The middle case of a 40 x 20 mm servo joins a bottom cover at 2.8 mm and a top cover at 23.5 mm (heights above the base), with four 2 mm screws passing through on 35 x 15 mm. Measured from the output axis, itself 10 mm from one end, a centre pin stands at 10.8 mm and the motor at 20.4 mm. It holds an 11 x 3 mm output bearing at 18.1 mm, loaded with 235 N; 3.6 x 1.8 mm pin bushes at 19.7 mm (centre) and 24 mm (above the motor); a 16 mm motor with its face at 19.2 mm; a potentiometer under the bearing; and a board at 8 mm. The board's lead leaves in a rubber grommet through the end wall next to the output, by a notch 5.2 mm wide that reaches up to 5.1 mm. A 15.7 mm wheel on the centre pin runs at 21.65 to 22.95 mm, meshing with the motor's pinion. Above it a 16 mm wheel turns about the motor's axis at 23.15 to 24.35 mm; its 8.2 mm hollow must clear whatever carries the bush there. The centre pin enters the cover's bush over the last 3.4 mm of closing. A 3 mm wide output lug, 7.3 mm long, at 22 to 24.6 mm, must stop at 90 degrees each way under 1.35 N·m. 20,000 a year.

One piece has to fix all the lower gear centres, so I mould it in PA6-GF30 with the bearing and bush seats in the same mould half. Outer walls round the board are 1.15 mm, the wall between motor and board 1 mm, with 0.5 degrees of draft.

The gear deck lies at 21.4 mm. A bridge on it spans the motor's pinion and carries the upper bush on a 5.55 mm post. The post overhangs the wheel by about 1 mm, so the wheel's well is 1.2 mm longer towards the output: the wheel drops in there and slides under.

The bearing seat is 0.03 mm under the ring's size for a press fit. Two blocks, 2.2 mm thick, stop the lug; 1,350 / 6.4 = 211 N on 3.5 mm² is a pressure of 60 MPa. Each block joins the side wall as well as the deck, which helps it in bending. Two pegs 4.5 mm high guide the cover before the pin reaches its bush, and crush ribs at their feet take up scatter. The board bears up against ledges.

CAD program (CadQuery, mm):

```python
"""Middle case. Heights are above the servo's base; x and y are from the middle of the case, with the output axis at x = 10 and the motor towards -x."""

import math
import cadquery as cq

case_l = 40
case_w = 20
corner_r, wall, draft = 1.2, 1.15, 0.5
lower_seam, upper_seam, seam_chamfer = 2.8, 23.5, 0.2
lip_t, lip_h, lip_play = 0.8, 0.8, 0.1
peg_x, peg_pitch, peg_d, peg_h, peg_tip_d, peg_tip_h = -5.1, 16.4, 1.8, 4.5, 1, 2  # two pegs locate the top cover before the pins meet their bushes
socket_boss_d = 3.2
peg_play, crush_ribs, crush_r, crush_h, crush_lead = 0.15, 4, 0.25, 1.7, 0.6  # each peg touches its socket by crush ribs, which take up the mouldings' scatter
screw_pitch_x, screw_pitch_y = 35, 15
screw_hole_d = 2.2
cover_pad_r, case_pad_r = 1.8, 2.15  # corner pads round the case screws
lead_in = 0.3
resin_slip = 0.05
resin_press = 0.03
shift, pressure_angle = 0.4, 20
# Gear teeth: module, count, profile shift
motor_teeth, first_wheel_teeth = (0.3, 13, shift), (0.3, 51, -shift)
second_wheel_teeth = (0.3, 52, -shift)
third_pinion_teeth, output_teeth = (0.5, 10, 0.5), (0.5, 32, 0.16)


def tip_d(teeth):
    module, count, profile_shift = teeth
    return round(module * (count + 2 + 2 * profile_shift), 2)


def centres(pinion, wheel):
    """The centre distance of two gears with their profile shifts."""
    module, count, shifts = pinion[0], pinion[1] + wheel[1], pinion[2] + wheel[2]
    alpha = math.radians(pressure_angle)
    involute, working = math.tan(alpha) - alpha + 2 * math.tan(alpha) * shifts / count, alpha
    for _ in range(6):
        working -= (math.tan(working) - working - involute) / math.tan(working) ** 2
    return round(module * count / 2 * math.cos(alpha) / math.cos(working), 2)


output_x = 10
centre_x = output_x - centres(third_pinion_teeth, output_teeth)
motor_x = centre_x - centres(motor_teeth, first_wheel_teeth)
deck_top, deck_t, web_t, motor_z = 21.4, 1.5, 1, 19.2
deck_z = deck_top - deck_t
pocket_d, pocket_z, bay_x = 16.4, 5, -5
bridge_d, bridge_z, bridge_roof_z = 7.6, 24.6, 23.3
stop_t, stop_y = 2.2, 5.6  # the two blocks that end the output's travel
ledge_xs, ledge_y = (1, 13.4), 7.5
wheel_room, first_slide = 0.25, 1.2  # room round the wheels; the first gear drops in beside its place and slides under the bridge
second_pin_z = 24
bush_d = 3.6
bush_l = 1.8
bush_boss_d = 5.6
bush_proud = 0.1
bush_press = 0.04
lower_bush_z = deck_top + bush_proud - bush_l
bush_floor_t = 0.8
pin_post_z = second_pin_z + bush_l - bush_proud
lower_bearing = (5, 11, 3)
lower_bearing_top = deck_top - lead_in
lower_bearing_z = lower_bearing_top - lower_bearing[2]
relief_h, relief_step = 0.3, 0.5  # frees the ring that a shoulder must not touch
lug_w = 3
motor_boss_d = 5.5
motor_screw_d = 1.6
motor_screw_pitch = 11
pot_h = 5
pot_ear_t = 1
pot_ear_w = 3.4
pot_ear_pitch = 13.6
pot_pilot_d = 6
pot_screw_l = 5
pot_screw_pilot_d = 1.25
pot_z = lower_bearing_z - relief_h - web_t
pot_ear_z = pot_z - pot_h + pot_ear_t
board_t = 0.8
board_z = 8
lead_z = 3.7
notch_w = 5.2
notch_h = 2.8
peg_places = [(peg_x, -peg_pitch / 2), (peg_x, peg_pitch / 2)]


def level(z):
    return cq.Workplane("XY", origin=(0, 0, z))


def turned(x, *corners):
    """A round piece on the upright axis at x, from the corners of its half section as radius and height."""
    return cq.Workplane("XZ", origin=(x, 0, 0)).polyline(corners).close().revolve()


def spread(height):
    """How far a drafted wall leans out over a height."""
    return height * math.tan(math.radians(draft))


def flared_block(length, width, height):
    """A block that widens upwards by the draft."""
    grow = 2 * spread(height)
    return cq.Workplane("XY").rect(length, width).workplane(offset=height).rect(length + grow, width + grow).loft()


def room_outline(z, pad, inset=0):
    """The inside of the case walls at a seam. It leaves pads round the case screws."""
    x, y, r = case_l / 2 - wall - inset, case_w / 2 - wall - inset, pad + inset
    screw_x, screw_y = screw_pitch_x / 2, screw_pitch_y / 2
    pad_x, pad_y = screw_x - r, screw_y - r
    return (
        level(z)
        .moveTo(x, -pad_y)
        .lineTo(x, pad_y)
        .lineTo(screw_x, pad_y)
        .tangentArcPoint((pad_x, screw_y), relative=False)
        .lineTo(pad_x, y)
        .lineTo(-pad_x, y)
        .lineTo(-pad_x, screw_y)
        .tangentArcPoint((-screw_x, pad_y), relative=False)
        .lineTo(-x, pad_y)
        .lineTo(-x, -pad_y)
        .lineTo(-screw_x, -pad_y)
        .tangentArcPoint((-pad_x, -screw_y), relative=False)
        .lineTo(-pad_x, -y)
        .lineTo(pad_x, -y)
        .lineTo(pad_x, -screw_y)
        .tangentArcPoint((screw_x, -pad_y), relative=False)
        .close()
    )


def make_lip(pad, gaps):
    """The lip that enters the next part of the case. It stops short of the motor's end; gaps are (x, y, length, width)."""
    inset = lip_play + lip_t
    inside = (
        room_outline(0, pad, inset)
        .extrude(lip_h)
        .union(level(0).center(motor_x, 0).circle(tip_d(second_wheel_teeth) / 2 + wheel_room).extrude(lip_h))
        .union(level(0).center(motor_x - case_l / 4, 0).rect(case_l / 2, case_w - 2 * (wall + inset)).extrude(lip_h))
    )
    for x, y, length, width in gaps:
        inside = inside.union(level(0).center(x, y).rect(length, width).extrude(lip_h))
    return room_outline(0, pad, lip_play).extrude(lip_h).faces(">Z").edges().chamfer(lead_in).cut(inside)


def bush_seat(x, floor_z, mouth_z):
    r = (bush_d - bush_press) / 2
    return turned(x, (0, floor_z), (r, floor_z), (r, mouth_z - 0.2), (r + 0.15, mouth_z), (0, mouth_z))


def make_case_room():
    """The hollow of the middle case: motor pocket and electronics bay, with ledges and bosses left standing."""
    room = room_outline(lower_seam, case_pad_r).extrude(deck_z - lower_seam, taper=draft)
    # Wall round the motor
    wall_r, wall_h = pocket_d / 2 + web_t, deck_z - pocket_z
    motor_wall = turned(motor_x, (0, pocket_z), (wall_r, pocket_z), (wall_r + spread(wall_h), deck_z), (0, deck_z))
    room = room.cut(motor_wall.union(flared_block(case_l / 2, case_w, wall_h).translate((bay_x - case_l / 4, 0, pocket_z))))
    # Ledges for the board
    ledge = flared_block(web_t, case_w / 2 - ledge_y, deck_z - board_z)
    for x in ledge_xs:
        for side in (-1, 1):
            room = room.cut(ledge.translate((x, side * (case_w / 2 + ledge_y) / 2, board_z + board_t)))
    # Housing of the lower bearing, tied to the walls by a rib and by the bosses for the potentiometer's ears
    housing_r, housing_top = lower_bearing[1] / 2 + wall, pot_z + pot_h
    housing = turned(output_x, (0, pot_z), (housing_r, pot_z), (housing_r + spread(pot_h), housing_top), (0, housing_top))
    rib = flared_block(2 * (output_x - motor_x) - pocket_d, web_t, pot_h).translate((output_x, 0, pot_z))
    room = room.cut(housing.union(rib))
    grow = 2 * spread(2 * pot_h)
    ear_boss = (
        cq.Workplane("XY")
        .slot2D(2 * pot_ear_w, pot_ear_w, 90)
        .workplane(offset=2 * pot_h)
        .slot2D(2 * pot_ear_w + grow, pot_ear_w + grow, 90)
        .loft()
    )
    for side in (-1, 1):
        room = room.cut(ear_boss.translate((output_x, side * (pot_ear_pitch + pot_ear_w) / 2, pot_ear_z)))
    # Boss under the centre bush
    room = room.cut(level(lower_bush_z - bush_floor_t).center(centre_x, 0).circle(bush_boss_d / 2).extrude(2 * deck_t))
    # Motor pocket
    return room.union(level(pocket_z).center(motor_x, 0).circle(pocket_d / 2).extrude(motor_z - pocket_z, taper=draft))


def make_well():
    """The room in which the first wheel drops, slides to its place and runs."""
    width = tip_d(first_wheel_teeth) + 2 * wheel_room
    return level(deck_top).center(centre_x + first_slide / 2, 0).slot2D(first_slide + width, width).extrude(pin_post_z - deck_top)


def make_pinion_room():
    """Centres the motor's boss and holds its pinion, under the bridge."""
    r = (motor_boss_d + resin_slip) / 2
    return turned(motor_x, (0, motor_z), (r + lead_in, motor_z), (r, motor_z + lead_in), (r, bridge_roof_z), (0, bridge_roof_z))


def make_bridge():
    """Stands over the motor pinion, open towards the first wheel. Its post overhangs that wheel, and so has a full wall round the second pin's bush."""
    foot_r, post_r = bridge_d / 2, (motor_boss_d + resin_slip) / 2
    legs = turned(motor_x, (0, deck_top), (foot_r, deck_top), (foot_r - 0.05, bridge_z - 0.4), (foot_r - 0.45, bridge_z), (0, bridge_z))
    post = turned(motor_x, (0, bridge_roof_z), (post_r, bridge_roof_z), (post_r - 0.05, pin_post_z), (0, pin_post_z))
    return legs.cut(make_well()).union(post)


def make_peg():
    r = (peg_d - peg_play) / 2
    peg = turned(0, (0, 0), (r, 0), (r, peg_h - peg_tip_h), (peg_tip_d / 2, peg_h), (0, peg_h))
    rib_top = crush_h + crush_lead
    rib = turned(0, (0, 0), (crush_r, 0), (crush_r, crush_h), (crush_r / 2, rib_top), (0, rib_top)).val()
    ribs = cq.Workplane("XY").polarArray(peg_d / 2 - crush_r, 45, 360, crush_ribs).eachpoint(lambda place: rib.moved(place))
    return peg.union(ribs)


def make_middle_case():
    well, peg = make_well(), make_peg().val()
    lip = make_lip(cover_pad_r, [(peg_x, 0, socket_boss_d + 2 * wheel_room, case_w)])
    case = (
        level(lower_seam)
        .placeSketch(cq.Sketch().rect(case_l, case_w).vertices().fillet(corner_r))
        .extrude(upper_seam - lower_seam, taper=draft)
        .faces("<Z or >Z")
        .edges()
        .chamfer(seam_chamfer)
    )
    case = case.cut(cq.Workplane("XY", origin=(case_l / 2, 0, lead_z)).box(4 * wall, notch_w, notch_h))
    # Inside and gear deck
    case = case.cut(make_case_room())
    deck_h = upper_seam - deck_top
    deck_room = (
        room_outline(deck_top, cover_pad_r, lip_play + lip_t)
        .extrude(deck_h)
        .cut(level(deck_top).pushPoints(peg_places).circle(socket_boss_d / 2).extrude(deck_h))
        .union(level(deck_top).center(motor_x, 0).circle(tip_d(second_wheel_teeth) / 2 + wheel_room).extrude(deck_h))
    )
    case = case.cut(deck_room).union(lip.translate((0, 0, upper_seam)))
    case = case.union(level(upper_seam).pushPoints(peg_places).eachpoint(lambda place: peg.moved(place)))
    # Travel stops
    stop_l = case_w / 2 - wall - lip_play - lead_in - stop_y
    case = case.union(
        level(deck_top)
        .center(output_x - (lug_w + stop_t) / 2, 0)
        .pushPoints([(0, -stop_y - stop_l / 2), (0, stop_y + stop_l / 2)])
        .rect(stop_t, stop_l)
        .extrude(upper_seam + lip_h - deck_top)
    )
    # Well of the first wheel, bridge and the seats of the bushes
    case = case.cut(well).union(make_bridge())
    case = case.cut(bush_seat(centre_x, lower_bush_z, deck_top)).cut(bush_seat(motor_x, second_pin_z, pin_post_z))
    case = case.cut(make_pinion_room()).cut(
        level(motor_z)
        .pushPoints([(motor_x, -motor_screw_pitch / 2), (motor_x, motor_screw_pitch / 2)])
        .circle(motor_screw_d / 2 + 0.1)
        .extrude(deck_top - motor_z)
    )
    # Seat of the lower bearing, and under it that of the potentiometer
    seat_r, pilot_r, floor_z = (lower_bearing[1] - resin_press) / 2, (pot_pilot_d + resin_slip) / 2, lower_bearing_z - relief_h
    seat = turned(
        output_x,
        (0, deck_top), (seat_r + 0.2, deck_top), (seat_r, lower_bearing_top), (seat_r, lower_bearing_z), (seat_r - relief_step, lower_bearing_z),
        (seat_r - relief_step, floor_z), (pilot_r, floor_z), (pilot_r, pot_z + lead_in), (pilot_r + lead_in, pot_z), (0, pot_z),
    )
    case = case.cut(seat).cut(
        level(pot_ear_z)
        .pushPoints([(output_x, -pot_ear_pitch / 2), (output_x, pot_ear_pitch / 2)])
        .circle(pot_screw_pilot_d / 2)
        .extrude(pot_screw_l - pot_ear_t + 0.6)
    )
    screw_hole_h = upper_seam - lower_seam
    return case.cut(
        level(lower_seam)
        .rarray(screw_pitch_x, screw_pitch_y, 2, 2)
        .circle(screw_hole_d / 2 + spread(screw_hole_h))
        .extrude(screw_hole_h, taper=draft)
    )


result = make_middle_case()
```
